This housing of a small gripper, 1,500 a year, holds a 16 mm air piston with 6.25 mm travel at 6 bar and guides three jaws at 120°, each moving out 5.2 mm under 19 N at a fingertip 52 mm above the rear face, our datum. The jaws' rails are 8.62 mm wide and 3.42 mm high, centred at height 26.45 mm, and run from radius 6.35 to 18.2 mm closed, on a 4.2 mm web that starts at 21.65 mm; a sealed wall between 14 and 19 mm passes the 6 mm rod of a cam with an 8.7 mm hub and 2.6 mm arms to radius 10.3 mm. It also takes a 17 mm spigot, cap and circlip at the rear, M3 and M2.5 screws alternating on a 25 mm circle, two 2 mm pins, two M3 fittings, four 3 mm round switches and a 17.5 by 1 mm front cover, held by three M2 screws on a 13 mm circle midway between the jaws. The piston's skirt, 15.5 mm outside and 10.2 mm inside, reaches 17.55 mm with the jaws open.

The open jaws decide the outline. A 30 mm round would hold their rails over 2.8 mm; three lobes on a 39 mm circle hold them over 7.4 mm. Lobes and switch channels share one section, so the body is sawn from extruded 6061-T6, then turned and milled. Only the front 11.5 mm keeps its lobes, which saves mass.

The rail slots are 8.7 by 3.5 mm, a running fit once hard anodised. The web slot is 4.4 mm wide and touches nothing. Between the slots, three lands of the 8.8 mm chamber guide the cam's hub.

The rod seal's groove sits in a 9.8 mm boss and is half open, with a 7.6 mm rim, so the seal goes in straight. A ring cut round the boss gives the piston's skirt room to pass over it. The cylinder is bored last, after the milling that could distort it. Cones of 30° lead the seals in.

The model, in build123d:

```python
"""Body."""

import math
from build123d import *

JAWS = 3
JAW_ANGLES = [90 + 360 / JAWS * k for k in range(JAWS)]
HOLE_ANGLES = [a - 180 / JAWS for a in JAW_ANGLES]  # midway between the jaws
THREAD_PITCH = {2: 0.4, 3: 0.5}
DRILL_POINT = 140
THREAD_MOUTH = 0.15  # chamfer on tapped holes
LEAD_IN = 0.3
SEAL_LEAD_ANGLE = 30  # lead-ins that a seal passes
SEAL_SLOPE = math.tan(math.radians(SEAL_LEAD_ANGLE))
SEAL_LEAD_L = 0.4
SEAL_LEAD = SEAL_LEAD_L * SEAL_SLOPE
EDGE = 0.2
COAT_ROOM = 0.04  # H9 holes are cut this much larger; anodising closes them by 0.025
BODY_D = 30
BODY_H = 31
FRONT_D = 30.3  # the lobed end stays as extruded
LOBE_D = 39
LOBE_W = 14.2
LOBE_H = 11.5
LOBE_Z = BODY_H - LOBE_H
LOBE_BLEND_R = 4
LOBE_CORNER_R = 0.5
LOBE_BEVEL = 2
LOBE_BEVEL_ANGLE = 35
LOBE_BEVEL_H = LOBE_BEVEL * math.tan(math.radians(LOBE_BEVEL_ANGLE))
CHANNEL_OFFSET = 21
CHANNEL_ANGLES = [a + side * CHANNEL_OFFSET for a in HOLE_ANGLES[:2] for side in (-1, 1)]
SWITCH_D = 3
CHANNEL_W = SWITCH_D + 0.2
CHANNEL_NECK_W = 2.6
CHANNEL_FLOOR_R = 11
CHANNEL_STEP_R = 13.5
CHANNEL_FLARE_R = 14.4
CHANNEL_FLARE = 1.2
CHANNEL_CORNER_R = 0.15
MOUNT_PCD = 25
MOUNT_HOLE_D = 2.9  # clearance for M2.5, ISO 273 medium
MOUNT_SEAT_W = 5
MOUNT_SEAT_DEPTH = 5.5  # an M2.5 x 30 cap screw reaches 4.5 into the wrist's flange
REAR_THREAD = 3  # three M3 in the rear face
REAR_THREAD_DEPTH = 4.5
REAR_DRILL_DEPTH = 5.5
PIN_D = 2 + COAT_ROOM  # 2 H9 hole and slot for ISO 2338 pins
PIN_DEPTH = 2
PIN_SLOT_L = 3 + COAT_ROOM
PIN_OFFSET = 22
PIN_ANGLE = HOLE_ANGLES[2] - PIN_OFFSET
BORE_D = 16
RECESS_D = 17 + COAT_ROOM  # 17 H9 centring recess, and the cap's seat
RECESS_DEPTH = 1.5
CAP_SEAT_Z = 4.95  # a 45 degree cone, on which the cap's chamfer stops
PORT_BAND_D = 16.7  # wider than the fitted piston seal, which so passes the rear port's drilling untouched
PORT_BAND_FROM = CAP_SEAT_Z + (RECESS_D - PORT_BAND_D) / 2
PORT_BAND_TO = 5.9
BORE_Z = PORT_BAND_TO + (PORT_BAND_D - BORE_D) / 2 / SEAL_SLOPE  # the end of the piston seal's lead-in
BOSS_D = 9.8
BOSS_Z = 14.2
TRENCH_D = 15.8  # the ring round the boss, into which the piston's skirt runs
TRENCH_Z = 17.7
WALL_Z = 18.9  # the cam's side of the dividing wall
ROD_HOLE_D = 6
ROD_GROOVE_D = 8.2
ROD_GROOVE_W = 1.6
ROD_GROOVE_Z = BOSS_Z + 0.5
ROD_GROOVE_MOUTH_D = 7.6  # the groove is half open: the seal is pushed straight in and snaps behind this rim
CHAMBER_D = 8.8  # its three lands between the slots guide the cam's hub
CHAMBER_ARM_R = 9  # centre of the arm's round end
PORT_OFFSET = 20
REAR_PORT_Z = 5.3
FRONT_PORT_Z = 15
PORTS = {"rear": (HOLE_ANGLES[2] + PORT_OFFSET, REAR_PORT_Z), "front": (HOLE_ANGLES[2] - PORT_OFFSET, FRONT_PORT_Z)}
PORT_THREAD = 3
PORT_THREAD_DEPTH = 3.5
PORT_DRILL_DEPTH = 4.4
PORT_SPOT_D = 9.5  # clears an M3 push-in fitting for 4 mm tube, 8 across flats
PORT_SPOT_R = 14.5
PORT_DRILLING_D = 1
WEB_SLOT_W = 4.4
RAIL_SLOT_W = 8.7
RAIL_SLOT_H = 3.5
RAIL_SLOT_DEPTH = 6.3
RAIL_SLOT_Z = BODY_H - RAIL_SLOT_DEPTH
RAIL_SLOT_END_R = 6.2  # centre of the slot's round inner end
WEB_SLOT_DEPTH = 9.5
WEB_SLOT_Z = BODY_H - WEB_SLOT_DEPTH
PLATE_T = 1
PLATE_Z = BODY_H - PLATE_T
PLATE_RECESS_D = 17.9
PLATE_PCD = 13
SCREW_D = 2  # small-head countersunk screw, JCIS 10-70 No. 0
SCREW_THREAD_DEPTH = 3.8
SCREW_DRILL_DEPTH = 4.6
CIRCLIP_GROOVE_D = 17.8
CIRCLIP_GROOVE_W = 1.1
BELOW = (Align.CENTER, Align.CENTER, Align.MAX)
ABOVE = (Align.CENTER, Align.CENTER, Align.MIN)


def polar(radius, angle, z=0):
    return (radius * math.cos(math.radians(angle)), radius * math.sin(math.radians(angle)), z)


def half_section(*points):
    """A face through (radius, height) points, to be revolved about z."""
    return Plane.XZ * Face(Wire.make_polygon(points))


def tapped_hole(size, thread_depth, drill_depth):
    """What drill and tap take out of a blind hole that goes down from z = 0."""
    major, core = size / 2, (size - THREAD_PITCH[size]) / 2
    point = core / math.tan(math.radians(DRILL_POINT / 2))
    with BuildPart(mode=Mode.PRIVATE) as hole:
        revolve(half_section((0, 0), (major + THREAD_MOUTH, 0), (major, -THREAD_MOUTH), (major, -thread_depth), (core, -thread_depth),
                             (core, -drill_depth), (0, -drill_depth - point)), Axis.Z)
    return hole.part


def body_section():
    """The extruded section: a round with three lobes and four switch channels."""
    with BuildSketch(mode=Mode.PRIVATE) as channel:
        half = [(CHANNEL_FLOOR_R, CHANNEL_W / 2), (CHANNEL_STEP_R, CHANNEL_W / 2), (CHANNEL_STEP_R, CHANNEL_NECK_W / 2),
                (CHANNEL_FLARE_R, CHANNEL_NECK_W / 2), (CHANNEL_FLARE_R + CHANNEL_FLARE, CHANNEL_NECK_W / 2 + CHANNEL_FLARE)]
        Polygon(*[(x, -y) for x, y in half], *half[::-1], align=None)
        fillet(channel.vertices().group_by(Axis.X)[0], CHANNEL_CORNER_R)
    with BuildSketch(mode=Mode.PRIVATE) as lobe:
        Rectangle(LOBE_D, LOBE_W, align=(Align.MIN, Align.CENTER))
        Circle(LOBE_D / 2, mode=Mode.INTERSECT)
        fillet(lobe.vertices().group_by(Axis.X)[1], LOBE_CORNER_R)
    with BuildSketch(mode=Mode.PRIVATE) as section:
        with Locations(*[Rot(0, 0, a) for a in JAW_ANGLES]):
            add(lobe.sketch)
        with Locations(Rot(0, 0, JAW_ANGLES[0])):
            Circle(FRONT_D / 2)
        fillet(section.vertices().sort_by_distance((0, 0, 0))[:2 * JAWS], LOBE_BLEND_R)
        with Locations(*[Rot(0, 0, a) for a in CHANNEL_ANGLES]):
            add(channel.sketch, mode=Mode.SUBTRACT)
    return section.sketch


rear, lobe, beyond = BODY_D / 2, LOBE_D / 2, LOBE_D / 2 + LOBE_BEVEL
recess, band, bore = RECESS_D / 2, PORT_BAND_D / 2, BORE_D / 2
mouth, rod, chamber, seat = ROD_GROOVE_MOUTH_D / 2, ROD_HOLE_D / 2, CHAMBER_D / 2, PLATE_RECESS_D / 2
circlip_end = RECESS_DEPTH + CIRCLIP_GROOVE_W
section = body_section()
rear_hole = tapped_hole(REAR_THREAD, REAR_THREAD_DEPTH, REAR_DRILL_DEPTH)
screw_hole = tapped_hole(SCREW_D, SCREW_THREAD_DEPTH, SCREW_DRILL_DEPTH)
port_hole = tapped_hole(PORT_THREAD, PORT_THREAD_DEPTH, PORT_DRILL_DEPTH)
with BuildPart() as body:
    extrude(section, amount=BODY_H)
    # round rear, bevelled lobe tips
    revolve(half_section((rear - EDGE, 0), (beyond, 0), (beyond, LOBE_Z), (rear, LOBE_Z), (rear, EDGE)), Axis.Z, mode=Mode.SUBTRACT)
    revolve(half_section((lobe - LOBE_BEVEL, BODY_H), (beyond, BODY_H - 2 * LOBE_BEVEL_H), (beyond, BODY_H)), Axis.Z, mode=Mode.SUBTRACT)
    # centring recess and cylinder; the seals meet a lead-in at the mouth, behind the circlip's groove and at the bore
    revolve(half_section((0, 0), (recess + SEAL_LEAD, 0), (recess, SEAL_LEAD_L), (recess, circlip_end), (recess + SEAL_LEAD, circlip_end),
                         (recess, circlip_end + SEAL_LEAD_L), (recess, CAP_SEAT_Z), (band, PORT_BAND_FROM), (band, PORT_BAND_TO),
                         (bore, BORE_Z), (bore, BOSS_Z), (0, BOSS_Z)), Axis.Z, mode=Mode.SUBTRACT)
    # the rod seal's way in, rod hole, cam chamber and the plate's seat
    revolve(half_section((0, BOSS_Z), (mouth + SEAL_LEAD, BOSS_Z), (mouth, BOSS_Z + SEAL_LEAD_L), (mouth, ROD_GROOVE_Z), (rod, ROD_GROOVE_Z),
                         (rod, WALL_Z - LEAD_IN), (rod + LEAD_IN, WALL_Z), (chamber, WALL_Z), (chamber, PLATE_Z - LEAD_IN),
                         (chamber + LEAD_IN, PLATE_Z), (seat, PLATE_Z), (seat, BODY_H), (0, BODY_H)), Axis.Z, mode=Mode.SUBTRACT)
    # ring round the boss
    with BuildSketch(Plane.XY.offset(BOSS_Z)):
        Circle(TRENCH_D / 2)
        Circle(BOSS_D / 2, mode=Mode.SUBTRACT)
    extrude(amount=TRENCH_Z - BOSS_Z, mode=Mode.SUBTRACT)
    # grooves for the circlip and the rod seal
    with Locations((0, 0, RECESS_DEPTH)):
        Cylinder(CIRCLIP_GROOVE_D / 2, CIRCLIP_GROOVE_W, align=ABOVE, mode=Mode.SUBTRACT)
    with Locations((0, 0, ROD_GROOVE_Z)):
        Cylinder(ROD_GROOVE_D / 2, ROD_GROOVE_W, align=ABOVE, mode=Mode.SUBTRACT)
    # room for the cam's arms
    with BuildSketch(Plane.XY.offset(WALL_Z)):
        with PolarLocations(CHAMBER_ARM_R / 2, JAWS, JAW_ANGLES[0]):
            SlotCenterToCenter(CHAMBER_ARM_R, WEB_SLOT_W)
    extrude(amount=BODY_H, mode=Mode.SUBTRACT)
    # jaw guides: web and rail slots
    with BuildSketch(Plane.XY.offset(WEB_SLOT_Z)):
        with PolarLocations(beyond / 2, JAWS, JAW_ANGLES[0]):
            Rectangle(beyond, WEB_SLOT_W)
    extrude(amount=BODY_H, mode=Mode.SUBTRACT)
    with BuildSketch(Plane.XY.offset(RAIL_SLOT_Z)):
        with PolarLocations((RAIL_SLOT_END_R + beyond) / 2, JAWS, JAW_ANGLES[0]):
            SlotCenterToCenter(beyond - RAIL_SLOT_END_R, RAIL_SLOT_W)
    extrude(amount=RAIL_SLOT_H, mode=Mode.SUBTRACT)
    # through holes, with seats that are open to the flank
    with BuildSketch(Plane.XY.offset(BODY_H)):
        with PolarLocations((MOUNT_PCD + MOUNT_SEAT_W) / 2, JAWS, HOLE_ANGLES[0]):
            SlotCenterToCenter(MOUNT_SEAT_W, MOUNT_SEAT_W)
    extrude(amount=-MOUNT_SEAT_DEPTH, mode=Mode.SUBTRACT)
    with PolarLocations(MOUNT_PCD / 2, JAWS, HOLE_ANGLES[0]):
        Cylinder(MOUNT_HOLE_D / 2, BODY_H, align=ABOVE, mode=Mode.SUBTRACT)
    # threads for the plate screws
    with Locations(*[polar(PLATE_PCD / 2, a, PLATE_Z) for a in HOLE_ANGLES]):
        add(screw_hole, mode=Mode.SUBTRACT)
    # rear face: threads, pin hole and slot
    with Locations(*[Pos(polar(MOUNT_PCD / 2, a)) * Rot(180, 0, 0) for a in JAW_ANGLES]):
        add(rear_hole, mode=Mode.SUBTRACT)
    with BuildSketch():
        with Locations(polar(MOUNT_PCD / 2, PIN_ANGLE)):
            Circle(PIN_D / 2)
        with Locations(polar(MOUNT_PCD / 2, PIN_ANGLE + 180)):
            SlotOverall(PIN_SLOT_L, PIN_D, rotation=PIN_ANGLE)
    extrude(amount=PIN_DEPTH, mode=Mode.SUBTRACT)
    # ports: spot face, thread and drilling
    with Locations(*[Plane(polar(PORT_SPOT_R, a, z), z_dir=polar(1, a)) for a, z in PORTS.values()]):
        Cylinder(PORT_SPOT_D / 2, PORT_SPOT_D, align=ABOVE, mode=Mode.SUBTRACT)
        add(port_hole, mode=Mode.SUBTRACT)
        Cylinder(PORT_DRILLING_D / 2, PORT_SPOT_R - bore + PORT_DRILLING_D, align=BELOW, mode=Mode.SUBTRACT)

result = body.part
```
